Please design the axle that takes the drive of one side of a pipe crawler from a bevel wheel, passes it to a spur gear and turns a wheel. All positions are from the crawler's centre plane, outward.

- Bevel wheel: bore 15, from 15 to 32, for a 5 mm key. Its teeth push at 18, on a radius of 25.5.
- Spur gear: bore 15, from 32 to 47, same key.
- Two 6003 bearings, 17 bore: 47 to 57 and 81 to 91, with a loose sleeve between.
- Shaft seal for 22 mm: 91 to 98.
- Wheel hub: bore 17, from 101 to 123, 5 mm key, held by an M8 screw and washer at its outer end.

Torque is 12 N m, 24 at peak, at 35 rpm, both ways. The wheel may carry 400 N at 89. Outside the seal there is sewage. A second axle faces this one, so stay 5 mm clear of the centre plane. Yearly need: 240.

The seal needs a hard land that doesn't rust, and the bearings need hard seats. I choose 420 stainless steel, turned, hardened by induction in those places, and ground.

The diameters rise from 15 under the gears to 17 under the bearings and 22 under the seal, so gears, bearings and sleeve slide on from the inner end, and the seal and the hub from the outer one. The step at 91 stops the outer bearing, and the step at 101 takes the hub. A circlip groove ends at 15, against the bevel wheel. The axle ends at 122.5, half a millimetre inside the hub, so the washer presses on the hub.

At peak the bevel teeth push with 24 / 0.0255 = 940 N. At the end of the spur gear's keyway, 27 mm away, that gives 25 N m over about 255 mm³, or 100 MPa. The teeth's side thrust and the spur gear's load add to this, and the steel's yield of some 345 MPa leaves room for them.

The M8 thread starts 8 mm deep, below a plain bore. This gives the screw a length to stretch, so it stays tight.

CAD program (CadQuery, mm):

```python
"""Middle axle."""

import cadquery as cq

PITCH = {2: 0.4, 2.5: 0.45, 3: 0.5, 4: 0.7, 5: 0.8, 6: 1.0, 8: 1.25, 12: 1.75}  # ISO 261 coarse threads
HUB_BORE = 17
HUB_SEAT = 101
AXLE_D, AXLE_SHOULDER, AXLE_END, AXLE_RELIEF = 15, 91, 122.5, 8
MIDDLE_AXLE_IN = 12.5
CARRIER_X = 47
AXLE_BEARING, AXLE_SEAL = (17, 35, 10), (22, 32, 7)  # 6003, two of them 34 apart; DIN 3760
GEAR_KEY_X = 39
BEVEL_KEY_X = 23
HUB_KEY_X = 112
GEAR_KEY_L, HUB_KEY_L = 12, 18


def hole(body, d, depth):
    return body.faces(">Z").workplane(origin=(0, 0, 0)).hole(d, depth)


def tapped(body, size, engaged):
    """A blind thread for a screw that enters so far, with the tap drill running on below it."""
    depth = round(engaged + 1.6 * PITCH[size], 1)
    body = hole(body, round(size - PITCH[size], 2 if size < 3 else 1), round(depth + 1.6 * PITCH[size], 1))
    return hole(body, size, depth)


def key_floor(shaft, width):
    return shaft / 2 - 0.6 * width


def shaft_keyway(shaft, width, length, z):
    """DIN 6885 keyway for a form A key, on +x; its P9 width grips the key."""
    return cq.Workplane("YZ", origin=(key_floor(shaft, width), 0, z)).slot2D(length, width - 0.02, 90).extrude(width)


inner_end = MIDDLE_AXLE_IN
gear_keys = [BEVEL_KEY_X, GEAR_KEY_X]

slide, seat, land, hub, groove = AXLE_D / 2 - 0.01, AXLE_BEARING[0] / 2 + 0.005, AXLE_SEAL[0] / 2, HUB_BORE / 2 - 0.01, 7.15
shaft = (
    cq.Workplane("XZ")
    .polyline([
        (0, inner_end), (slide - 0.4, inner_end), (slide, inner_end + 0.4), (slide, inner_end + 1.2), (groove, inner_end + 1.2), (groove, inner_end + 2.5),
        (slide, inner_end + 2.5), (slide, CARRIER_X + 0.2), (seat - 0.4, CARRIER_X + 0.2), (seat, CARRIER_X + 1), (seat, AXLE_SHOULDER), (land - 0.4, AXLE_SHOULDER),
        (land, AXLE_SHOULDER + 1), (land, HUB_SEAT - 1), (land - 0.4, HUB_SEAT), (hub, HUB_SEAT), (hub, AXLE_END - 0.5), (hub - 0.5, AXLE_END), (0, AXLE_END),
    ])
    .close()
    .revolve(360, (0, 0, 0), (0, 1, 0))
)
for z in gear_keys:
    shaft = shaft.cut(shaft_keyway(AXLE_D, 5, GEAR_KEY_L, z))
shaft = shaft.cut(shaft_keyway(HUB_BORE, 5, HUB_KEY_L, HUB_KEY_X))
shaft = tapped(shaft, 8, 20.5)
shaft = hole(shaft, 8.5, AXLE_RELIEF)  # gives the screw a length to stretch

result = shaft
```
